- Keeps a bundle of five hoses and one cable down on a moving steel plate, just after the bundle has made a half turn and wants to spring up.
- Datum: the plate's top, and the middle of the part's place on it.
- Bundle: from 17 left to 16 right of the middle. Its lowest line lies 22 above the plate and its highest reaches 63.
- The plate slides under a fixed steel tray whose underside is 89 above it. Nothing may touch the tray.
- Load: about 100 N upward from the bundle.
- The hoses must not chafe on a narrow edge.
- 120 a year.

The part is a bridge over the bundle, made from one strip of 4 mm mild steel, laser-cut, bent twice and welded to the plate by its two feet.

Height is what matters. The underside of the bridge is 68 mm above the plate, 5 over the highest line. Its top is at 72, so 17 mm remain below the tray.

Inside it is 116 mm wide, which leaves at least 41 mm on either side of the bundle. It holds the lines down and doesn't steer them sideways.

The strip is 40 mm wide, so the hoses press on a broad face. But where they spring up before and behind the bridge, they bend over that face's two long edges. Left square from the laser, these can chafe the hoses, so both are rounded to a radius of 2 mm, from foot to foot, before the strip is bent. With 100 N in the middle of a 120 mm span, the bending is 3 N m. On the 104 mm³ that the rounded strip has, that gives 29 MPa, so mild steel is enough. The bends have an outside radius of 10 mm.

The part in CadQuery (millimetres):

```python
"""Hose guide. A bridge that keeps the hoses on the support plate."""

import cadquery as cq

GUIDE_T = 4

opening = (
    cq.Workplane("XY")
    .box(124 - 2 * GUIDE_T, 40, 72 - GUIDE_T, centered=(True, True, False))
    .edges("|Y and >Z")
    .fillet(10 - GUIDE_T)
)

result = (
    cq.Workplane("XY")
    .box(124, 40, 72, centered=(True, True, False))
    .edges("|Y and >Z")
    .fillet(10)
    .cut(opening)
    .edges("|X")
    .edges(">>Z[-2]")
    .fillet(2)  # the underside's long edges, over which the hoses bend; it runs on round the bends to the feet
)
```
